- Carries the pump motor of an underwater robot inside a closed, dry can.
- Datum: motor axis and the motor's front face.
- Motor: 160 g, 35.8 mm in diameter, boss 13 mm across; two M3 threads, 3.6 deep, 12.5 either side of the axis. Screws to hand are M3 x 5.
- Can: two bosses 23 mm either side of the axis, square to the line of the motor's threads, their faces 2 mm in front of the motor's face. Their screws, thread-forming, 2.9 x 9.5, come from the motor's side.
- Room between motor and bosses, at its narrowest: bore 36.8 mm across, with side pockets 8.2 wide reaching 27.1 from the axis. A rotor turns 5.3 in front of the face.
- Loads: 0.06 N m when the coupling slips; 50 g along the axis in a carton drop.
- 30,000 a year.

The motor's threads and the can's bosses lie on crossed lines, so a flat plate with two ears joins them. It is 2 mm thick: this fills the space to the bosses and puts 3 mm of each M3 x 5 screw into a 3.6 mm thread.

The slip torque is small, 0.06 N m over 46 mm, or 1.3 N a screw. The drop decides. At 50 g the motor pulls with about 80 N, and the plate bends between the bosses: 40 N x 23 mm on a net section of 16.7 x 2 mm gives 83 MPa. Plain nylon would yield once moist, so I use PA6 with 30 % glass. The margin is modest and belongs in the drop test.

The disc is 36.4 mm across and the ears 7.6 wide, which leaves 0.2 mm or more all round in the can. A 13.1 mm hole centres the motor. The mould is plain, open and shut.

The part in CadQuery (millimetres):

```python
"""Pump mount. The motor's axis is z; its front face lies at z = 22, and the can's bosses are on the +z side."""

import cadquery as cq

SIDES = (-1, 1)
CLEAR = 3.3
PUMP_FACE = 22
CAN_R = 18.7
CAN_EAR = 23
MOUNT_T = 2
PUMP_MOTOR_HOLES = 12.5

mount = (
    cq.Workplane("XY", origin=(0, 0, PUMP_FACE))
    .circle(CAN_R - 0.5)
    .extrude(MOUNT_T)
    .union(
        cq.Workplane("XY", origin=(0, 0, PUMP_FACE))
        .slot2D(2 * CAN_EAR + 7.6, 7.6, 90)
        .extrude(MOUNT_T)
    )
    .faces(">Z")
    .workplane(origin=(0, 0, 0))
    .hole(2 * 6.55)
    .pushPoints([(s * PUMP_MOTOR_HOLES, 0) for s in SIDES] + [(0, s * CAN_EAR) for s in SIDES])
    .hole(CLEAR)
)

result = mount
```
